- Holds the idler of a 12 mm toothed belt on a flat bed, and lets a screw draw it back to tension the belt.
- Datum: idler axis, on the bed's face. x points away from the motor.
- Idler: 23 mm flanges, underside 6 mm above the bed, belt centre 13.5 mm above. Its pin has a 7.04 mm shank for pressing in, and a 9 mm head below that ends 1.5 mm above the bed.
- Bed: M4 thread at x -16.5 for locking.
- End wall: M4 jack screw along x, 13.5 mm above the bed.
- Adjustment: 2 mm outward.
- Load: up to 320 N toward the motor, from two runs of belt at up to 157 N each.
- Room: x from -23.5 (moving belt clamp) to 23 (end wall), in a channel 32 mm wide.
- 1,800 a year, indoors.

Belt and jack screw pull at the same height, 13.5 mm above the bed, so the block doesn't tip as it is tightened. That calls for an upright lug, 6 mm thick with an M4 thread through it. It stands 3.5 mm clear of the idler's flange.

The base under the idler is 5.5 mm thick and leaves 0.5 mm below the wheel. A 7 mm reamed hole takes the pin, and a recess 9.5 mm wide and 1.5 mm deep hides its head. The lock screw stands in a slot that lets the block move 2 mm outward, up to the end wall, and 1 mm inward. At 22 mm wide and 44 mm long, the block fits the channel and, where drawn, stays 0.5 mm clear of the belt clamp. Any further inward than that, its tail stands in the clamp's way, so the axis must not run until the belt is tightened and the block is back out of there.

It is milled from 6061-T6 bar, lug and base in one piece. It gets no coating, so the reamed seat keeps its size for the press fit.

The part in build123d (millimetres):

```python
"""Tension block. The origin is on the idler's axis, 6 mm below the bed's face."""

import math
from collections import namedtuple
from build123d import *

UP = (0, 0, 1)
DOWN = (0, 0, -1)
RIGHT = (1, 0, 0)
PITCH = {3: 0.5, 4: 0.7, 5: 0.8, 6: 1.0}
TAP_DRILL = {3: 2.5, 4: 3.3, 5: 4.2, 6: 5.0}
CLEARANCE = {3: 3.4, 4: 4.5, 5: 5.5, 6: 6.6}
COUNTERBORE = {3: 6, 4: 7.5, 5: 9.5, 6: 11}
COUNTERSINK = 2.24  # ISO 10642 head, in thread diameters
LEAD_IN = 0.3
Holes = namedtuple("Holes", "kind size way points depth sink", defaults=[0])
WEB_T = 6
BELT_Z = 19.5
PIN_HEAD = 9
PIN_SINK = 1.5
PIN_SEAT = 7
TENSION_T = 5.5
TENSION_W = 22
TENSION_TAIL = -23
TENSION_LUG = (15, 21)
TENSION_SLOT = (-19, -15.5)
TENSION_HOLES = [Holes("ream", PIN_SEAT, DOWN, [(0, 0, WEB_T)], TENSION_T),
                 Holes("through thread", 4, RIGHT, [(TENSION_LUG[1], 0, BELT_Z)], TENSION_LUG[1] - TENSION_LUG[0])]


def block(x0, x1, y0, y1, z0, z1, mode=Mode.ADD):
    with Locations(((x0 + x1) / 2, (y0 + y1) / 2, (z0 + z1) / 2)):
        Box(abs(x1 - x0), abs(y1 - y0), abs(z1 - z0), mode=mode)


def patch(u0, u1, v0, v1, radius=0, mode=Mode.ADD):
    with Locations(((u0 + u1) / 2, (v0 + v1) / 2)):
        if radius:
            RectangleRounded(abs(u1 - u0), abs(v1 - v0), radius, mode=mode)
        else:
            Rectangle(abs(u1 - u0), abs(v1 - v0), mode=mode)


def rod(d, start, way, length, mode=Mode.ADD):
    with Locations(Plane(start, z_dir=way)):
        Cylinder(d / 2, length, align=(Align.CENTER, Align.CENTER, Align.MIN), mode=mode)


def disc(d, z0, z1, mode=Mode.ADD):
    rod(d, (0, 0, z0), UP, z1 - z0, mode)


def hole_profile(holes):
    size, depth = holes.size, holes.depth
    r = CLEARANCE[size] / 2 if holes.kind in ("clear", "counterbore", "countersink") else size / 2
    mouth = [(r + LEAD_IN, 0), (r, -LEAD_IN)] if "ream" in holes.kind else [(r, 0)]
    if holes.kind in ("thread", "blind ream"):
        core, run_out = (TAP_DRILL[size] / 2, 2.5 * PITCH[size]) if holes.kind == "thread" else (r, 1)
        return mouth + [(r, -depth), (core, -depth), (core, -depth - run_out), (0, -depth - run_out - core / math.tan(math.radians(70)))]
    if holes.kind == "counterbore":
        mouth = [(COUNTERBORE[size] / 2, 0), (COUNTERBORE[size] / 2, -holes.sink), (r, -holes.sink)]
    if holes.kind == "countersink":
        mouth = [(COUNTERSINK * size / 2, 0), (r, r - COUNTERSINK * size / 2)]
    return mouth + [(r, -depth), (0, -depth)]


def drill(*table):
    for holes in table:
        half = Face(Wire.make_polygon([(r, 0, z) for r, z in [(0, 0)] + hole_profile(holes)]))
        with Locations(*[Plane(p, z_dir=holes.way) for p in holes.points]):
            add(Solid.revolve(half, 360, Axis.Z), mode=Mode.SUBTRACT)


with BuildPart() as slide:
    with BuildSketch(Plane.XY.offset(WEB_T)):
        patch(TENSION_TAIL, TENSION_LUG[1], -TENSION_W / 2, TENSION_W / 2)
        with Locations((sum(TENSION_SLOT) / 2, 0)):
            SlotCenterToCenter(TENSION_SLOT[1] - TENSION_SLOT[0], CLEARANCE[4], mode=Mode.SUBTRACT)
    extrude(amount=TENSION_T)
    block(*TENSION_LUG, -TENSION_W / 2, TENSION_W / 2, WEB_T, BELT_Z + 5)
    disc(PIN_HEAD + 0.5, WEB_T, WEB_T + PIN_SINK, Mode.SUBTRACT)
    drill(*TENSION_HOLES)

result = slide.part
```
